The last intermediate gear of a servo train feeds the output gear, so it sees nearly the full load. Heights are in mm above the deck.
- Axle: fixed steel pin, 1.0 in diameter.
- Thrust faces: the gear below ends at 2.15; the cover's seat is at 6.63.
- Driver: 9 teeth, module 0.3, shift 0.05, tips 3.38, 4.8 away, teeth up to 3.68. Reduction 23:9. Its own wheel ends at 1.98.
- Output gear: 19 teeth, module 0.35, shift 0.08, tips 7.22, on that same axis, from 3.78 to 6.78. Reduction 19:8.
- Both are acetal with 20-degree teeth.
- Housing: a round space of 7.45 up to 3.95, and 3.85 above that.
- At stall it delivers 33 N mm to the output gear; a third of that is lasting. About 240 rpm, greased.
- 300,000 pieces a year.

Thirty-three N mm on a pinion with a working radius of 1.42 mm is 23 N. Eight teeth of module 0.35 take it over 2.75 mm of face. I estimate 61 MPa at the root with one tooth loaded; acetal yields at 65. It holds a third of that for good, but stall needs testing.

The pinion is tall because the space upward, 3.85 mm across, is free, while a coarser tooth would not fit the centre distance at this ratio. Its tips measure 3.64 mm.

The 23-tooth wheel is 1.4 mm thick, from 2.18 to 3.58, so it clears the output gear above it and the wheel below it by 0.2. Overall height is 4.42 mm, ending in a plain thrust hub of 0.07.

Injection moulding in acetal gives both sets of teeth and the 1.02 mm bore in one shot. The gate is recessed 0.3 mm into the wheel's underside.

The part in build123d (millimetres):

```python
"""Gear 4, wheel down: z = 0 is the wheel's underside, 2.18 above the deck."""

import math
from collections import namedtuple
from build123d import *

LEAD_IN = 0.15
Mesh = namedtuple("Mesh", "module pinion wheel centres shift pinion_d wheel_d")
MESH_4 = Mesh(0.3, 9, 23, 4.8, 0.05, 3.38, 7.24)  # gear 3 to gear 4
MESH_5 = Mesh(0.35, 8, 19, 4.8, 0.15, 3.64, 7.22)  # gear 4 to the output
PRESSURE = math.radians(20)
BACKLASH = 0.02  # of each mesh
TIP_ROOM, ROOT_BLEND = 0.2, 0.3  # in modules
BORE_PLAY = 0.02
RUNNING_GAP = 0.2
BORE_LEAD_IN = 0.05
END_PLAY = 0.03  # at each of the three thrust faces of a stack
PAD_H = 0.1
HUB_H = 0.07
GEAR_2_WHEEL = 0.8
GEAR_3_WHEEL = 0.85
GEAR_4_WHEEL = 1.4
LAST_FACE = 2.75
GEAR_2_Z = PAD_H + END_PLAY
GEAR_3_Z = GEAR_2_Z + GEAR_2_WHEEL + RUNNING_GAP
GEAR_4_Z = GEAR_3_Z + GEAR_3_WHEEL + RUNNING_GAP
OUTPUT_Z = GEAR_4_Z + GEAR_4_WHEEL + RUNNING_GAP
GEAR_4_H = OUTPUT_Z + LAST_FACE + HUB_H - GEAR_4_Z
GATE_WELL_D, GATE_WELL_DEPTH = 0.9, 0.3  # keeps the gate's stub under the wheel's face
PIN_B_D = 1.0
BASE = (Align.CENTER, Align.CENTER, Align.MIN)


def polar(r, degrees):
    return r * math.cos(math.radians(degrees)), r * math.sin(math.radians(degrees))


def involute(angle):
    return math.tan(angle) - angle


def toothed(module, teeth, shift, tip_d, root_d):
    """Outline of an involute spur gear with blended roots and a tooth on +x."""
    base_r, tip_r, root_r = module * teeth / 2 * math.cos(PRESSURE), tip_d / 2, root_d / 2
    blend = ROOT_BLEND * module
    foot_r = max(base_r, root_r + blend)
    waist_r = (2 * foot_r + tip_r) / 3

    def half(r):
        thick = (math.pi / 2 + 2 * shift * math.tan(PRESSURE) - BACKLASH / 2 / module) / teeth
        return math.degrees(thick + involute(PRESSURE) - involute(math.acos(min(base_r / r, 1))))

    step = 360 / teeth
    toe = min(half(foot_r) + math.degrees(blend / root_r), 0.47 * step)
    with BuildSketch(mode=Mode.PRIVATE) as outline:
        with BuildLine():
            for at in (k * step for k in range(teeth)):
                for side in (-1, 1):
                    ThreePointArc(*[polar(r, at + side * half(r)) for r in (foot_r, waist_r, tip_r)])
                    TangentArc(polar(foot_r, at + side * half(foot_r)), polar(root_r, at + side * toe), tangent=polar(-1, at + side * half(foot_r)))
                Line(polar(tip_r, at - half(tip_r)), polar(tip_r, at + half(tip_r)))
                Line(polar(root_r, at + toe), polar(root_r, at + step - toe))
        make_face()
    return outline.sketch


def root_under(mesh, tip_d):
    """Root diameter of the gear that meshes with these tips."""
    return 2 * mesh.centres - tip_d - 2 * TIP_ROOM * mesh.module


def pinion_outline(mesh):
    return toothed(mesh.module, mesh.pinion, mesh.shift, mesh.pinion_d, root_under(mesh, mesh.wheel_d))


def wheel_outline(mesh):
    """The wheel takes the rest of the shift that the centre distance asks."""
    teeth = mesh.pinion + mesh.wheel
    working = math.acos(mesh.module * teeth / 2 * math.cos(PRESSURE) / mesh.centres)
    shifts = teeth * (involute(working) - involute(PRESSURE)) / (2 * math.tan(PRESSURE))
    return toothed(mesh.module, mesh.wheel, shifts - mesh.shift, mesh.wheel_d, root_under(mesh, mesh.pinion_d))


def gate_radius(mesh):
    """Where a wheel is gated: in its web, two thirds of the way to the roots."""
    return root_under(mesh, mesh.pinion_d) / 3


def eased_bore(d, depth, lead_in=LEAD_IN):
    """Cutter for a bore with a lead-in, from its mouth at z = 0 up to its floor."""
    with BuildPart(mode=Mode.PRIVATE) as cutter:
        Cylinder(d / 2, depth, align=BASE)
        Cone(d / 2 + lead_in, d / 2, lead_in, align=BASE)
    return cutter.part


driven = MESH_4
driving = MESH_5
wheel_t = GEAR_4_WHEEL
height = GEAR_4_H
axle_d = PIN_B_D

with BuildPart() as gear:
    extrude(wheel_outline(driven), wheel_t, dir=(0, 0, 1))
    extrude(pinion_outline(driving), height - HUB_H, dir=(0, 0, 1))
    Cylinder(root_under(driving, driving.wheel_d) / 2 - BORE_PLAY, height, align=BASE)
    add(eased_bore(axle_d + BORE_PLAY, height, BORE_LEAD_IN), mode=Mode.SUBTRACT)
    with Locations((0, 0, height)):
        add(eased_bore(axle_d + BORE_PLAY, wheel_t, BORE_LEAD_IN), rotation=(180, 0, 0), mode=Mode.SUBTRACT)
    with Locations((gate_radius(driven), 0)):
        Cone(GATE_WELL_D / 2, (GATE_WELL_D - GATE_WELL_DEPTH) / 2, GATE_WELL_DEPTH, align=BASE, mode=Mode.SUBTRACT)

result = gear.part
```
